This arm swings the left wing through 155°, 40 times a second. Datum: its pivot axis and the top of its lower thrust washer, X along the wing's spar, mm.

It turns on a fixed 1 mm pin in two bonded bushes, 1.67 × 1.4, and has 8.1 of height up to the upper washer. The spar is a 0.8 carbon rod at Z 1.9, starting 1.3 from the axis, and it loads the arm with 15 mNm at each reversal.

Two 0.3 cords drive it, at Z 1.5 and 2.7, wound opposite ways at 1.85 pitch radius. Both end on the arm: they need a place to be hitched and one to tie off their tails. The bar that pulls them slides past 2.1 from the axis, up to Z 3.5. The other wing's pivot is 7 away. Make it light; 20 a year.

The cords set the lower half: a drum 3.4 mm across, which with half a cord's thickness gives the 1.85 mm pitch radius. It clears the sliding bar by 0.4 mm. From 3.8 mm up, above the bar, the hub widens to 4 mm.

The hub is 7.9 mm tall, leaving 0.2 mm of end play, and the bushes sit at its two ends, as far apart as they can be, to resist the wing's tilt. Between them the bore opens to 1.25 mm, clear of the pin.

A holder, 3 × 3.8 mm and reaching 4.2 mm out, grips the spar over 2.9 mm. A groove round it, 0.3 mm deep, keeps the cords' hitch from sliding off. The tails are tied round the hub under a small tab.

Printed resin is light and makes drum, hub and holder in one piece. It is printed upright, then reamed for the bushes and drilled for the spar.

The part in build123d (millimetres):

```python
"""Left rocker."""

from build123d import *

PIN_HOLE = 0.85
DECK_Z = 30.6
DECK_T = 1.6
PIVOT_BOSS_H = 1
DECK_TOP = DECK_Z + DECK_T
CORD_D = 0.3
HOLDER_TIE_X = 3.3
GROOVE_W = 0.4
WASHER_T = 0.2
HUB_D, HUB_L, DRUM_D = 4, 7.9, 3.4
HOLDER_L, HOLDER_W, HOLDER_H, HOLDER_R = 4.2, 3, 3.8, 0.6
TAB_R, TAB_W, TAB_H, TAB_RISE, TAB_ANGLE = 3, 1.5, 2.1, 4.85, 50
BUSH_SEAT = 1.7
BUSH_L = 1.4
HUB_BORE = 1.25
ROCKER_Z = DECK_TOP + PIVOT_BOSS_H + WASHER_T
SPAR_Z, SPAR_L, SPAR_TIP = 35.3, 58, 59.3
LOW = (Align.CENTER, Align.CENTER, Align.MIN)
FROM_X = (Align.MIN, Align.CENTER)


def holder_section(depth=0):
    with BuildSketch() as outline:
        RectangleRounded(HOLDER_W - 2 * depth, HOLDER_H - 2 * depth, HOLDER_R - depth)
    return outline.sketch


side = -1

spar = Plane.YZ.shift_origin((0, 0, SPAR_Z - ROCKER_Z))
with BuildPart() as rocker:
    Cylinder(DRUM_D / 2, HOLDER_H, align=LOW)
    with Locations((0, 0, HOLDER_H)):
        Cylinder(HUB_D / 2, HUB_L - HOLDER_H, align=LOW)
    chamfer(rocker.edges().group_by(Axis.Z)[-1], 0.2)
    with BuildSketch(spar):  # spar holder
        add(holder_section())
    extrude(amount=HOLDER_L)
    with BuildSketch(spar.offset(HOLDER_TIE_X)):  # groove for the cords' hitch
        add(holder_section())
        add(holder_section(CORD_D), mode=Mode.SUBTRACT)
    extrude(amount=GROOVE_W / 2, both=True, mode=Mode.SUBTRACT)
    with BuildSketch(Plane.XY.offset(TAB_RISE)):  # tab under which the cords' tails are tied off
        Rectangle(TAB_R, TAB_W, rotation=side * TAB_ANGLE, align=FROM_X)
    extrude(amount=TAB_H)
    Hole(HUB_BORE / 2)
    with Locations((0, 0, BUSH_L / 2), (0, 0, HUB_L - BUSH_L / 2)):  # bush seats
        Cylinder(BUSH_SEAT / 2, BUSH_L, mode=Mode.SUBTRACT)
    with BuildSketch(spar.offset(SPAR_TIP - SPAR_L)):
        Circle(PIN_HOLE / 2)
    extrude(amount=HOLDER_L, mode=Mode.SUBTRACT)

result = rocker.part
```
